Please design the leaf of an electrical cabinet's door. The opening is 480 mm wide and 848 mm high. From its lower corner on the latch side, the upper corner on that side is cut off by a line from (0, 635) to (254, 848).

The leaf closes just in front of the opening, but within its outline, against a foam gasket, which runs 6 to 11 mm inside the edge. It carries:

- two clip-in filter louvres, 150 mm square, for 125 mm square cut-outs, at (330, 130) and (330, 638), the lower one with a fan;
- two hinges with M5 threads at x 452, heights 138, 174, 668 and 704;
- a quarter-turn latch at (62, 293), with a 22 mm threaded neck flattened to 20 mm.

A stiffening channel is welded on behind, and so is an M6 stud for the door's earth wire, at (402, 408). The hall has cardboard dust, and fitters open the door often. Yearly need: 200.

Seen from the front, the gap round the door should be even. The leaf follows the opening 3 mm inside it all round, including the slanted corner, which makes it 474 × 842 mm. It still overlaps the gasket, which starts 6 mm in.

I choose flat DC01 sheet, 2 mm thick, laser-cut. The cutter makes the slanted outline and every opening in one pass, with no tool to pay for at 200 a year. The edges need no folds, since the welded channel stiffens the sheet. Coating follows the welding, with the earth stud masked, so that the wire's ring terminal lies on bare metal.

The two 125 mm cut-outs take the louvres, whose 150 mm frames hide the edges. Hinge screws pass through 5.5 mm holes from inside, so none can be undone while the door is shut. The latch's hole is 22.3 mm with flats 20.3 mm apart, which keep the latch from turning with its key.

The model, in FreeCAD:

```python
"""Door, seen from the front: x runs from the latch side to the hinges, y up, and the back lies on z = 0.
The opening's lower corner on the latch side, from which the brief measures, is at (98, 152)."""

from math import radians, tan
import FreeCAD as App
import Part
from FreeCAD import Vector

CLEAR = {2.5: 2.9, 3: 3.4, 4: 4.5, 5: 5.5, 6: 6.6, 8: 9, 10: 11, 12: 13.5, 16: 17.5}
SLOPE = 40
DOOR_X, DOOR_Z, DOOR_KNEE_Z, DOOR_GAP, DOOR_T = (98, 578), (152, 1000), 787, 3, 2
VENT_CUT = 125
VENT_X = 428
VENT_Z = (282, 790)
HINGE_Z = (308, 838)
HINGE_HOLE_X = 28
HINGE_HOLE_Z = 18
LATCH_X = 160
LATCH_Z = 445
PANEL_HOLE = 22.3


def round_corners(plate, r):
    """Fillet the edges that run through the plate's thickness."""
    return plate.makeFillet(r, [e for e in plate.Edges if e.BoundBox.ZLength > DOOR_T / 2])


def rounded(length, width, r, height):
    box = Part.makeBox(length, width, height, Vector(-length / 2, -width / 2, 0))
    return round_corners(box, r)


def double_flat(d, flats, height):
    box = Part.makeBox(flats, d + 2, height, Vector(-flats / 2, -d / 2 - 1, 0))
    return Part.makeCylinder(d / 2, height).common(box)


HINGE_X = DOOR_X[1]


def hinge_holes(side):
    return [Vector(side * HINGE_HOLE_X, z, 0) for z in (-HINGE_HOLE_Z, HINGE_HOLE_Z)]


def door_outline(grow):
    """The door opening, grown outward, or shrunk if grow is negative. Heights, here z, are the sketch's y."""
    x0, x1, z0, z1 = DOOR_X[0] - grow, DOOR_X[1] + grow, DOOR_Z[0] - grow, DOOR_Z[1] + grow
    knee = DOOR_KNEE_Z + grow * tan(radians(45 - SLOPE / 2))
    points = [(x0, z0), (x1, z0), (x1, z1), (x0 + (z1 - knee) / tan(radians(SLOPE)), z1), (x0, knee)]
    return Part.Face(Part.makePolygon([Vector(x, z, 0) for x, z in points + points[:1]]))


door = round_corners(door_outline(-DOOR_GAP).extrude(Vector(0, 0, DOOR_T)), 3)
cuts = [rounded(VENT_CUT, VENT_CUT, 1, DOOR_T).translated(Vector(VENT_X, z, 0)) for z in VENT_Z]
cuts += [Part.makeCylinder(CLEAR[5] / 2, DOOR_T, Vector(HINGE_X, z, 0) + p) for z in HINGE_Z for p in hinge_holes(-1)]
cuts.append(double_flat(PANEL_HOLE, 20.3, DOOR_T).translated(Vector(LATCH_X, LATCH_Z, 0)))

result = door.cut(cuts)
Part.show(result)
```
